- The single column of a picking robot. It carries two trays and a screen head, and hides their cables.
- Datum: y = 0 on the front face, y backward; x from the middle; z from the floor.
- Foot: a plate 160 mm wide behind the front wall, up to z = 430, with M6 threads at x = ±70, z = 328, 398 and 418.
- Trays: each hangs by two 10 mm screw heads on 6 mm shanks, 30 mm apart, at z = 561 and 960. Two bolts clamp it 70 mm lower, in open forks that let them sit anywhere from 63 to 82 mm lower to suit the row. Other heights should be possible.
- Head: four M6 screws on 48 x 30 mm about z = 1,297.5. Its cables come out just below.
- The base's end panel is at y = 49.
- Separate sheets close the rear.
- A 4 mm strip, 26 mm deep, is welded upright behind the front wall at x = 0, from z = 440 to 998. It backs the wall against the trays' pull.
- Loads: 112 Nm from a tray, and 250 N on a button at x = -109, y = -100, z = 1,293, pushing back and 30 degrees down.
- 50 a year.

A column over a metre tall, at 50 a year, suits a folded channel: 4 mm 5052, laser cut with all its holes, with flanges 30 mm deep.

Above z = 1,000 it is 100 mm wide. The push on the button bends it with 49 Nm just above that height, which gives about 26 MPa. Below, each side flares by 4 degrees, because the bending grows and the foot's screws are 140 mm apart. At z = 430 the flat of the web is 164 mm wide, so the 160 mm foot plate lies flat on it.

A flange cannot be folded round that kink. It is made as four flanges with a 5 mm relief between them. There only the web is left, 84 x 4 mm, and the push on the button would bend it at about 225 MPa, while 5052-H32 yields at about 193 MPa. So before the mast carries the head, a 4 mm rib as deep as the flanges is welded into the relief, to the web and to all four flanges. The flanges then run through, and the push gives about 27 MPa there. Beside the welds the 5052 softens, but it still yields at no less than about 65 MPa.

The rib is a piece of its own. Its designer is asked for 4 mm 5052, 100 mm wide, from y = 4 to 30 and z = 998.5 to 1,002.5, with its front corners cut to clear the bends and a notch for the cables, 44 mm wide and open to the rear from y = 10.

Eight rows of keyholes take the trays. Each has an 11 mm entry for the 10 mm head and a 7 mm slot in which the shank drops 21 mm. The head's cables leave by a 16 mm hole at z = 1,252.

The model, in CadQuery:

```python
"""Mast. A channel whose flanges follow the flare, with a relief at the kink."""

import cadquery as cq
from math import cos, radians, sin, tan

CLEAR = {3: 3.4, 4: 4.5, 5: 5.5, 6: 6.6, 8: 9, 12: 13}  # clearance holes
STANDOFF_D = {3: 4.2, 4: 7.1}
GROMMET_HOLE = 16


def grid(dx, dy, x=0, y=0):
    """Four spots on a rectangle about x, y."""
    return [(x + i * dx / 2, y + j * dy / 2) for i in (1, -1) for j in (-1, 1)]


MAST_DEPTH = 30
MAST_T = 4
MAST_BEND = 4
MAST_FOOT_Z, MAST_KINK_Z, MAST_TOP = 316, 1000, 1328
MAST_W, MAST_FLARE = 100, 4  # width above the kink, and the angle of each side below it
KINK_GAP = 2.5  # half the relief, into which a separate 4 mm rib is welded
SLOT_X, SLOT_W, SLOT_L, KEYHOLE_D = 15, 7, 21, 11
TRAY_Z = (563, 962)
HOOK_Z = -2
ROW_PITCH = 74
SPARE_SLOT_Z, PIN_HOLE_Z = (643, 737, 822, 1034), 699
BACK_ROWS, COVER_ROWS, COVER_INSET = (700,), (1090, 1224), 20
GROMMET_Z = 1252
MAST_SCREWS = [(x, z) for x in (-70, 70) for z in (328, 398, 418)]  # close to the flanges
YOKE_SCREWS = grid(48, 30, 0, 1297.5)
FACE = "XZ"  # the mast's front face: x across, y up, z outward


def mast_half(z):
    """Half the mast's width at height z."""
    return MAST_W / 2 + max(MAST_KINK_Z - z, 0) * tan(radians(MAST_FLARE))


BACK_SPOTS, COVER_SPOTS = ([(s * round(mast_half(z) - COVER_INSET), z) for z in rows for s in (-1, 1)] for rows in (BACK_ROWS, COVER_ROWS))
SLOT_Z = [z + dz for z in TRAY_Z for dz in (HOOK_Z, HOOK_Z - ROW_PITCH)] + list(SPARE_SLOT_Z)

flat, gap, flare = MAST_BEND + MAST_T, KINK_GAP, radians(MAST_FLARE)
run = (MAST_KINK_Z - MAST_FOOT_Z) / cos(flare)
kink = MAST_W / 2 - flat
half = [(kink + run * sin(flare), MAST_FOOT_Z), (kink, MAST_KINK_Z), (kink, MAST_TOP)]


def flange(plane, length):
    """Right-hand flange with its bend, extruded along the plane's normal."""
    return (
        cq.Workplane(plane)
        .moveTo(-2, 0)
        .lineTo(0, 0)
        .tangentArcPoint((flat, flat), relative=False)
        .lineTo(flat, MAST_DEPTH)
        .lineTo(MAST_BEND, MAST_DEPTH)
        .lineTo(MAST_BEND, flat)
        .tangentArcPoint((0, MAST_T), relative=False)
        .lineTo(-2, MAST_T)
        .close()
        .extrude(length)
    )


def drill(spots, d):
    """Cutter for holes through the front face."""
    return cq.Workplane(FACE).pushPoints(spots).circle(d / 2).extrude(-MAST_T)


upper = flange(cq.Plane(origin=(kink, 0, MAST_KINK_Z + gap)), MAST_TOP - MAST_KINK_Z - gap)
slope = cq.Plane(
    origin=(kink + gap * sin(flare), 0, MAST_KINK_Z - gap * cos(flare)),
    xDir=(cos(flare), 0, sin(flare)),
    normal=(-sin(flare), 0, cos(flare)),
)
lower = flange(slope, -(run - gap - 1))

mast = (
    cq.Workplane(FACE)
    .polyline(half + [(-x, z) for x, z in half[::-1]])
    .close()
    .extrude(-MAST_T)
    .union(upper)
    .union(lower)
    .union(upper.mirror("YZ"))
    .union(lower.mirror("YZ"))
)

columns = (-SLOT_X, SLOT_X)
slots = (
    cq.Workplane(FACE)
    .pushPoints([(x, z + (SLOT_L + SLOT_W - 6) / 2) for x in columns for z in SLOT_Z])
    .slot2D(SLOT_L + SLOT_W, SLOT_W, 90)
    .extrude(-MAST_T)
)
mast = (
    mast.cut(slots)
    .cut(drill([(x, z + SLOT_L) for x in columns for z in SLOT_Z], KEYHOLE_D))
    .cut(drill([(x, PIN_HOLE_Z) for x in columns], SLOT_W))
    .cut(drill(BACK_SPOTS + COVER_SPOTS, STANDOFF_D[4]))
    .cut(drill(MAST_SCREWS + YOKE_SCREWS, CLEAR[6]))
    .cut(drill([(0, GROMMET_Z)], GROMMET_HOLE))
)

result = mast
```
